- Design the ring that seals a floating ball in a three-way valve. Each valve has four, at 90° to each other round the ball: 12,000 a year.
- Ball: 70 mm, polished steel. Lengths run from its centre along the port's axis.
- Pocket: 50 mm bore, straight from 29.4 mm to its floor at 34.5 mm. The floor may lie 0.03 mm off either way.
- Flow passes through a 38 mm bore.
- In three of the four places an FKM O-ring, 47.5 × 1.5 mm, seals the ring's rim in the pocket. There the ring must be able to slide after the ball.
- The ring must press on the ball even without line pressure, yet add little to the turning torque.
- At 63 bar the ball pushes on one ring with 9.1 kN. It turns 90° per changeover.
- Water, air, light oil; steam at 180 °C and 9 bar. No lubricant.

A dry seal that slides on steel and meets 180 °C steam points to PTFE, here the carbon-filled grade, which creeps less. A plain ring is turned from tube.

- **Contact.** The face is cut to the ball's 35 mm radius, from 19 to 24 mm off the axis. 9.1 kN on π × (24² − 19²) = 675 mm² is 13.5 MPa.
- **Crush.** Fitted, the ring is 9.0 mm high. It is turned 0.1 mm higher and held to ±0.025 mm. With 0.03 mm of error in the pocket, at least 0.045 mm of crush is left.
- **Groove.** It is 1.15 mm deep, which squeezes the 1.5 mm cord by 23%. It lies from 30.5 to 32.5 mm, inside the straight part of the pocket.
- **Front edge.** A 0.5 mm chamfer leaves 1.4 mm to the next seat.

All four rings have the groove, so one part serves every place; the fourth leaves it empty.

The part in FreeCAD (millimetres):

```python
"""Seat."""

import math
import FreeCAD as App
import Part
from FreeCAD import Vector

SEAL_DEEP = 1.5
SEAL_WIDE = 2.7
THIN_DEEP = 1.15
THIN_WIDE = 2
BORE = 38
BALL_R = 35
SEAT_R = 25
SEAT_BACK = 34.5
SEAT_SEAL_Z = 31.5


def radius_arc(a, b, radius):
    """The shorter arc from a to b in the XZ plane, clockwise if the radius is positive."""
    chord = b - a
    rise = abs(radius) - math.sqrt(radius ** 2 - (chord.Length / 2) ** 2)
    side = Vector(-chord.z, 0, chord.x).normalize()
    middle = (a + b) * 0.5 + side * math.copysign(rise, radius)
    return Part.Arc(a, middle, b)


def turned(profile):
    """Revolves (r, z) points about z. A third number is the radius of the arc to that point, + clockwise."""
    edges = []
    for a, b in zip(profile, [*profile[1:], profile[0][:2]]):
        start, end = Vector(a[0], 0, a[1]), Vector(b[0], 0, b[1])
        curve = radius_arc(start, end, b[2]) if len(b) > 2 else Part.LineSegment(start, end)
        edges.append(curve.toShape())
    return Part.Face(Part.Wire(edges)).revolve(Vector(0, 0, 0), Vector(0, 0, 1), 360)


def tube(bore, d, start, end):
    return [(bore / 2, start), (d / 2, start), (d / 2, end), (bore / 2, end)]


def seal_groove(d, z, depth=SEAL_DEEP, wide=SEAL_WIDE):
    return tube(d - 2 * depth, d + 1, z - wide / 2, z + wide / 2)


def on_ball(r):
    return r, math.sqrt(BALL_R ** 2 - r ** 2)


def seat_profile(crush=0):
    """As fitted in its pocket; with crush, as it is turned: that much higher, and that much less across the rim."""
    (r, front), (bore, back), rim = on_ball(SEAT_R - 1), on_ball(BORE / 2), SEAT_R - crush / 2
    return [(rim, SEAT_BACK), (rim, front + 0.5 - crush), (rim - 0.5, front - crush), (r, front - crush), (bore, back - crush, -BALL_R), (bore, SEAT_BACK)]


SEAT_GROOVE = seal_groove(2 * SEAT_R, SEAT_SEAL_Z, THIN_DEEP, THIN_WIDE)
crush = 0

result = turned(seat_profile(crush)).cut(turned(SEAT_GROOVE))
Part.show(result)
```
